- Ties a parcel box's tilting hopper to the baffle that it lifts; one at each side, 6,000 a year.
- Datum: the hopper-end pivot, with the line to the baffle-end pivot as x.
- Pivots: brass shoulders, Ø8 and 2.3 long, 287.0 apart. The rod must turn freely on both between fixed faces.
- Pull: up to 50 N, from a parcel lying on the baffle.
- A closing spring, Ø11 with hooks of 1 mm wire, pulls with up to 11 N at x = 63.5, 20 to the side. Its coils must not rub on the rod.
- Damp air, no maintenance, no grease.

Free turning without grease settles the thickness and finish. Sheet of 1.9 mm on a 2.3 mm shoulder leaves 0.4 of end play, and Ø8.3 holes leave 0.3 on the diameter. Two layers of powder coat would eat about half of that, so the rod is bare stainless 430, laser cut and polished.

It is flat, 16 wide with round ends. Beside each hole 3.85 mm of metal is left, twice the thickness, which laser cutting handles cleanly. Stress there is only 50 / (7.7 × 1.9) = 3.4 MPa.

The spring hooks into a lug that stands out from the rod's edge, with a Ø3 hole 20 mm off the centre line. The coils' radius is 5.5 and the rod's half width 8, so 6.5 mm stays free between them. The lug is cut with the rod, and needs neither bend nor weld.

The model, in CadQuery:

```python
"""Link rod; the origin is midway between its pivots, with the hopper end toward -x."""

import math

import cadquery as cq

DEPTH = 380
T = 0.76  # panel sheet and its inside bend radius
EAVE = 1.5
GAP = 3
RAIL_Z, RAIL_H = 560, 98
BACK = DEPTH - 2 * EAVE - T  # inner face of the rear panel
PIN_IN, PIN_UP = 7, 10  # axis behind a panel's face, and from the edge of flap and baffle
FLAP_AT = cq.Vector(0, PIN_IN, RAIL_Z + RAIL_H + GAP + PIN_UP)
SWING = math.radians(70)
BOLT_OPEN, ROCKER = cq.Vector(22, 260), 380  # the cheek's rivet at full swing, and the baffle's from its pivot
BAFFLE_AT = cq.Vector(0, BACK - 18, 850)
LINK_W, LINK_T = 16, 1.9  # brackets, strike, stay and track are of the same sheet
SHOULDER_D = 8
TIP = cq.Vector(
    BOLT_OPEN.x * math.cos(SWING) + BOLT_OPEN.y * math.sin(SWING),
    BOLT_OPEN.y * math.cos(SWING) - BOLT_OPEN.x * math.sin(SWING),
)
CHEEK_BOLT = FLAP_AT + cq.Vector(0, TIP.x, TIP.y)
BAFFLE_BOLT = BAFFLE_AT - cq.Vector(0, 0, ROCKER)
LINK = BAFFLE_BOLT - CHEEK_BOLT
HOOK_HOLE, HOOK_IN = 3, 4  # a hook's hole, and its middle from the edge
ROD_HOOK = cq.Vector(-80, 20)

# the lug, which keeps the spring's coils off the rod
lug = (
    cq.Workplane("XY")
    .moveTo(ROD_HOOK.x - HOOK_IN, 0)
    .lineTo(ROD_HOOK.x - HOOK_IN, ROD_HOOK.y)
    .threePointArc((ROD_HOOK.x, ROD_HOOK.y + HOOK_IN), (ROD_HOOK.x + HOOK_IN, ROD_HOOK.y))
    .lineTo(ROD_HOOK.x + HOOK_IN, 0)
    .close()
    .moveTo(ROD_HOOK.x, ROD_HOOK.y)
    .circle(HOOK_HOLE / 2)
    .extrude(LINK_T)
)

rod = (
    cq.Workplane("XY")
    .slot2D(LINK.Length + LINK_W, LINK_W)
    .rarray(LINK.Length, 1, 2, 1)
    .circle((SHOULDER_D + 0.3) / 2)
    .extrude(LINK_T)
    .union(lug)
)

result = rod
```
